The operator connects a drone's battery by hand at two heavy plugs on one of its legs. They need a holder.

The leg is a plain 20 mm tube and must not be drilled. Its upper end is still free when the holder is fitted. Each plug has a round body 15 mm across and 22 long, behind a 17 mm collar. It enters the holder from below, parallel to the leg, until the collar meets the underside; its mating end points down. Put the two side by side, clear of the leg, so that fingers can get round the mating halves. Both plugs must be replaceable with a hex key and a spanner, and the holder must not slide or turn when someone pushes or pulls with about 50 N.

Sun, rain and spray reach it. It is needed once per aircraft, 200 times a year, so a mould is hard to justify.

At 200 a year a print needs no tool, and ASA withstands sun. The bracket has one outline, 16 mm high, and prints standing on its end without support. Its two cross holes are teardrops for the same reason.

A 27 mm collar grips the leg. It is slit by 1.5 mm and closed by an M3 screw through two ears, so the tube stays undrilled.

The plugs sit 26 mm behind the leg's axis and 19 mm apart, which leaves 2 mm between their collars. Each has a 15 mm sleeve with a 2.4 mm wall and its own slit. One long M3 screw crosses both slits and shuts the two sleeves together, so a plug is changed by loosening a single screw.

Pushing a battery plug in presses the collar against the bracket's underside. Pulling relies on the sleeves' grip alone. The collar holds the leg by friction both ways, so both grips must be tried at 50 N.

CAD program (build123d, mm):

```python
"""Plug bracket. A slit collar along Z; behind it one screw shuts two slit sleeves on the main plugs."""

from build123d import *

M3_CLEAR = 3.4
LEG_D = 20
COLLAR_D = 27
COLLAR_SLIT = 1.5
COLLAR_SCREW_X = 17
PLUG_BRACKET_H = 16
PLUG_BRACKET_EAR = 5
MAIN_PLUG_D = 15
MAIN_PLUGS = [(-9.5, -26), (9.5, -26)]
PLUG_JAW, PLUG_SCREW_Y = 14.5, -39
CUT = Mode.SUBTRACT


def outline(points, radius=0, plane=Plane.XY):
    area = sum(a[0] * b[1] - b[0] * a[1] for a, b in zip(points, [*points[1:], points[0]]))
    with BuildSketch(plane) as sketch:
        Polygon(*(points if area > 0 else points[::-1]), align=None)
        if radius:
            fillet(sketch.vertices(), radius)
    return sketch.sketch


def rectangle(xs, ys):
    return [(xs[0], ys[0]), (xs[1], ys[0]), (xs[1], ys[1]), (xs[0], ys[1])]


with BuildPart() as bracket:
    with BuildSketch():
        Circle(COLLAR_D / 2)
        add(outline(rectangle((5, COLLAR_SCREW_X + 4.5), (-PLUG_BRACKET_EAR, PLUG_BRACKET_EAR))))
        add(outline(rectangle((-9, 7), (MAIN_PLUGS[0][1], -5))))
        add(outline(rectangle((-PLUG_JAW, PLUG_JAW), (PLUG_SCREW_Y - 4, PLUG_SCREW_Y + 8)), 1))
        with Locations(*MAIN_PLUGS):
            Circle(MAIN_PLUG_D / 2 + 2.4)
            Circle(MAIN_PLUG_D / 2, mode=CUT)
            Rectangle(COLLAR_SLIT, 20, align=(Align.CENTER, Align.MAX), mode=CUT)
        Circle(LEG_D / 2, mode=CUT)
        add(outline(rectangle((0, 30), (-COLLAR_SLIT / 2, COLLAR_SLIT / 2))), mode=CUT)
    extrude(amount=PLUG_BRACKET_H)
    for plane in (Plane.XZ.shift_origin((COLLAR_SCREW_X, 0, PLUG_BRACKET_H / 2)), Plane.YZ.shift_origin((0, PLUG_SCREW_Y, PLUG_BRACKET_H / 2))):
        with BuildSketch(plane):  # teardrop holes print without support
            Circle(M3_CLEAR / 2)
            Rectangle(M3_CLEAR / 2, M3_CLEAR / 2, rotation=45, align=Align.MIN)
        extrude(amount=PLUG_JAW, both=True, mode=CUT)

result = bracket.part
```
